One end of a 20 t cart rests on a beam that rocks 1.2° each way about this pin. The pin carries up to 108 kN, or 126 for a moment at peak torque, shared by its two ends, and it must neither turn nor creep out.

Distances along the pin are from midway between the frame's two lugs, the same on both sides. Bronze bushes in the beam, bore 70.15 mm, lie between 230 and 263 mm. Lugs on the frame, with 70.2 mm holes, lie between 264.4 and 296.2 mm. On one lug's outer face a keeper plate 9.5 mm thick is screwed down, its straight edge 28.3 mm from the pin's axis. The pin goes in from that side, once the beam is in place.

The bushes have graphite plugs and get no grease. Dust is usual. 60 a year.

Each end passes 54 kN from lug to bush across about 34 mm, so the pin bends with 1.8 kN m between them. At 70 mm diameter that is 54 MPa, or 63 at the momentary peak. In steady travel the bushes see 24 MPa of pressure, and with no grease they need a smooth, hard-wearing surface. I therefore take quenched and tempered 42CrMo4, turned and then ground to 69.97 mm.

A single pin right through, 619 mm long, keeps both bushes on one axis. It ends 5 mm past the far lug, with a 2 mm chamfer to find the holes.

At the keeper's end, a slot 10 mm wide is milled to a flat 28 mm from the axis. The keeper's edge lies 0.3 mm from that flat, which stops rotation, and the slot's sides stop the pin sliding. A 12 mm shoulder remains beyond the slot. Centre holes in both ends serve the grinding.

CAD program (OpenSCAD, mm):

```openscad
// Rocker pin.

$fn = 180;

T25 = 25.4;
T32 = 31.75;
ROCKER_IN = 230;
ROCKER_PLAY = 1.5;
BUSH_FLANGE_T = 7.5;
PIVOT_IN = ROCKER_IN + T25 + BUSH_FLANGE_T + ROCKER_PLAY;
PIVOT_OUT = PIVOT_IN + T32;
KEEPER_FLAT = 28;
KEEPER_SLOT = 10;
PIN_D = 70;  // nominal

CENTRE_DEPTH = 6;
CENTRE_R = CENTRE_DEPTH * tan(30);

PIN_FIT = PIN_D - 0.03;
PIN_BOTTOM = -PIVOT_OUT - KEEPER_SLOT - 12;
PIN_TOP = PIVOT_OUT + 5;
BOTTOM_CHAMFER = 1.5;
TOP_CHAMFER = 2;

// The turned pin, with its chamfers and a centre hole in each end.
module turned_pin() {
    rotate_extrude()
        polygon([
            [0, PIN_BOTTOM + CENTRE_DEPTH],
            [CENTRE_R, PIN_BOTTOM],
            [PIN_FIT / 2 - BOTTOM_CHAMFER, PIN_BOTTOM],
            [PIN_FIT / 2, PIN_BOTTOM + BOTTOM_CHAMFER],
            [PIN_FIT / 2, PIN_TOP - TOP_CHAMFER],
            [PIN_FIT / 2 - TOP_CHAMFER, PIN_TOP],
            [CENTRE_R, PIN_TOP],
            [0, PIN_TOP - CENTRE_DEPTH]
        ]);
}

difference() {
    turned_pin();
    translate([KEEPER_FLAT, -PIN_D / 2, -PIVOT_OUT - KEEPER_SLOT])
        cube([PIN_D, PIN_D, KEEPER_SLOT]);  // for the keeper
}
```
